A platform over a wave basin hangs from the wall on a truss. This part is its upper member on the side away from the boat. Distances run outward from its wall end.

- A wall plate covers the end at 0; the far end, at 2,090 mm, is free and within reach.
- Steel posts 50.8 mm square meet it from below at 40, 1,121 and 2,055, cross tubes from one side at 40, 1,065 and 2,055, and two braces from below near 180 and 1,850.
- 50.8 mm lies between the posts' tops and the plywood deck, which rests on it from 875 outward.
- M8 deck bolts pass down through it at 1,075 and 1,530, inside welded steel sleeves 12.7 mm across.
- A stop box sits flat on top, held by M4 screws at 140 and 250. The underside there can't be reached.
- Pull along it: 3.5 kN. Damp and spray.
- Two a year.

The posts and the deck leave exactly 50.8 mm, which is a stock square tube. With a 2.3 mm wall its section is about 435 mm², or 370 at the sleeves' holes, so 3.5 kN gives less than 10 MPa. Mild steel welds readily to the posts and cross tubes, and paint after welding keeps off the damp.

The tube is sawn to 2,090 mm and drilled. Each sleeve passes through 12.8 mm holes in the top and bottom walls. Their mouths are opened to 15.5 mm, so the weld sits in a groove and can be dressed flush; a proud bead would hold the deck off the tube.

The stop box's screws need threads in a wall that can't be reached from behind. Two 6 mm holes take blind rivet nuts, with a 7 mm countersink so that their heads lie flush under the box. The open end gets a 0.5 mm chamfer inside and out, for hands and for paint.

The part in CadQuery (millimetres):

```python
"""Inner chord. Y points outward from the wall, and the wall end lies at Y = -875; X and Z are measured from the tube's axis, Z up."""

import cadquery as cq

TUBE, TUBE_WALL, TUBE_R = 50.8, 2.3, 4
GANTRY_END = 1215
CHORD_CHAMFER = 0.5
SHORE_Y = -835
GANTRY_START = SHORE_Y - 40
SLEEVE_HOLE = 12.8
SLEEVE_CHAMFER = 15.5
STOP_BOX_Y = -680
STOP_BOX_SCREWS = (-55, 55)
RIVET_NUT_D = 6
RIVET_NUT_HEAD = 7
INNER_BOLTS = (200, 655)


def square_bar(length, size, r, start=0):
    return (
        cq.Workplane("XZ", origin=(0, start, 0))
        .rect(size, size)
        .extrude(-length)
        .edges("|Y")
        .fillet(r)
    )


def square_tube(length, size=TUBE, wall=TUBE_WALL, r=TUBE_R, start=0):
    return square_bar(length, size, r, start).cut(
        square_bar(length, size - 2 * wall, r - wall, start)
    )


def wall_holes(body, side, ys, d, countersink):
    """Drills countersunk holes through the top (side = 1) or bottom (side = -1) wall; the local x runs along Y."""
    face = cq.Plane(origin=(0, 0, side * TUBE / 2), xDir=(0, 1, 0), normal=(0, 0, side))
    return (
        body.copyWorkplane(cq.Workplane(face))
        .pushPoints([(y, 0) for y in ys])
        .cskHole(d, countersink, 90, depth=TUBE_WALL + 0.6)
    )


def make_bottom_chord():
    """Its open end is chamfered inside and out; the wall plate closes the other."""
    return (
        square_tube(GANTRY_END - GANTRY_START, start=GANTRY_START)
        .faces(">Y")
        .edges()
        .chamfer(CHORD_CHAMFER)
    )


part = make_bottom_chord()

# Chamfered on both sides, for welds that are dressed flush.
for side in (-1, 1):
    part = wall_holes(part, side, INNER_BOLTS, SLEEVE_HOLE, SLEEVE_CHAMFER)

part = wall_holes(part, 1, [STOP_BOX_Y + y for y in STOP_BOX_SCREWS], RIVET_NUT_D, RIVET_NUT_HEAD)

result = part
```
